One end of a tilting machine table's head turns in this upright plate, which stands on the side of the base. The tilt axis is the datum and lies 138 mm above the sole; the head's journal, 169.94 mm across, reaches 28 mm outboard of the base's side face. That face runs from 120 mm ahead of the axis to 230 mm behind it, up to 106 mm high in front and 116 mm behind, and is cut away within 119.5 mm of the axis. A 236 mm flange runs 0.3 mm from the plate's inner face and a 222 mm cap as far from its outer one. The radial load is up to 4 kN in any direction, with slow, occasional turning under coolant and chips. Nothing may stand higher than 270 mm above the sole. The plate must come off for assembly and go back in the same place; 40 are needed a year.

Slow turning under 4 kN suits a plain bore in cast iron: 4,000/(170 × 28) is only 0.84 MPa. GJL-300 is sand cast and machined all round, as flange and cap run close to its faces. The plate is 36 mm thick, which covers the journal and leaves 8 mm of bore beyond it.

The crown follows the bore at 120 mm radius, so 35 mm of iron surrounds the journal and the top is 258 mm high. The rear edge sweeps down to the full 230 mm foot, which spreads the fixings against a rearward push.

Five M12 screws sit at the ends of the seat, where the base has metal. Their heads are sunk 13 mm, with 23 mm of iron under them. The rearmost screw sits 208 mm behind the axis, where its counterbore leaves 4.7 mm of iron to the rear edge; at 212 mm it would leave only 1 mm, which is likely to chip out. The base's designer is asked to move the tapped hole for this screw 4 mm forward, from 212 to 208 mm, to match. Two 10 mm dowels return the plate to its place. An 8 mm hole from the crown takes an oiler and meets the journal 15 mm from the base's face.

The part in build123d (millimetres):

```python
"""Near cheek: x to the rear from the tilt axis, y up from the sole, z outward from the base's side face."""

import math
from build123d import *


class Holes:
    def __init__(self, name, kind, d, depth, places, along=(0, 0, -1), counterbore=None, countersink=None, pitch=None):
        self.name, self.kind, self.d, self.depth, self.places = name, kind, d, depth, places
        self.along, self.counterbore, self.countersink, self.pitch = along, counterbore, countersink, pitch


COARSE = {3: 0.5, 4: 0.7, 5: 0.8, 6: 1, 8: 1.25, 10: 1.5, 12: 1.75}
MY = (0, -1, 0)
PZ = (0, 0, 1)
UP = (Align.CENTER, Align.CENTER, Align.MIN)


def polar(r, angle, *z):
    return (r * math.cos(math.radians(angle)), r * math.sin(math.radians(angle)), *z)


PIVOT_H = 138
CHEEK_R = 120
CHEEK_TOE = 230
CHEEK_FLANK = 45
NEAR_T = 36
JOURNAL_D = 170
NEAR_SCREWS, NEAR_DOWELS = [(-103, 13), (-103, 55), (161, 101), (190, 58), (208, 15)], [(-75, 13), (165, 30)]
SCREW_GRIP = 23


def frame(at, z, x=None):
    return Location(Plane(at, x_dir=x, z_dir=z))


def rod(at, along, d, length, mode=Mode.ADD):
    with Locations(frame(at, along)):
        return Cylinder(d / 2, length, align=UP, mode=mode)


def drill(table):
    for h in table:
        with Locations(*[frame(p, h.along) for p in h.places]):
            Cylinder(h.d / 2, h.depth, align=UP, mode=Mode.SUBTRACT)
            if h.kind == "tap":
                pitch = h.pitch or COARSE[h.d]
                Cylinder(round(h.d - pitch - 0.001, 1) / 2, h.depth + 3 * pitch, align=UP, mode=Mode.SUBTRACT)
            if h.counterbore:
                Cylinder(h.counterbore[0] / 2, h.counterbore[1], align=UP, mode=Mode.SUBTRACT)
            if h.countersink:
                Cone(h.countersink / 2, 0, h.countersink / 2, align=UP, mode=Mode.SUBTRACT)


def cheek_outline():
    """x to the rear from the tilt axis, y up from the sole."""
    shoulder = Vector(polar(CHEEK_R, CHEEK_FLANK)) + (0, PIVOT_H)
    with BuildSketch() as outline:
        with BuildLine():
            Polyline((CHEEK_TOE, 0), (-CHEEK_R, 0), (-CHEEK_R, PIVOT_H))
            crown = RadiusArc((-CHEEK_R, PIVOT_H), shoulder, CHEEK_R)
            TangentArc(shoulder, (CHEEK_TOE, 0), tangent=crown % 1)
        make_face()
    return outline.face()


def cheek_holes(inner, outer, screws, dowels):
    """For a cheek from z = inner, on the base, to z = outer."""
    out, t = math.copysign(1, outer - inner), abs(outer - inner)
    return [
        Holes("base screws", "drill", 13.5, t, [(*p, outer) for p in screws], (0, 0, -out), (20, t - SCREW_GRIP)),
        Holes("dowels", "ream", 10, 17, [(*p, inner) for p in dowels], (0, 0, out)),
        Holes("oiler", "ream", 8, CHEEK_R - JOURNAL_D / 2 + 1, [(0, PIVOT_H + CHEEK_R, inner + out * OILER_IN)], MY),
    ]


OILER_IN = 15
NEAR_CHEEK_HOLES = cheek_holes(0, NEAR_T, NEAR_SCREWS, NEAR_DOWELS)
thickness = NEAR_T
holes = NEAR_CHEEK_HOLES

with BuildPart() as plate:
    extrude(cheek_outline(), thickness, PZ)
    rod((0, PIVOT_H, 0), PZ, JOURNAL_D, thickness, Mode.SUBTRACT)
    drill(holes)

result = plate.part
```
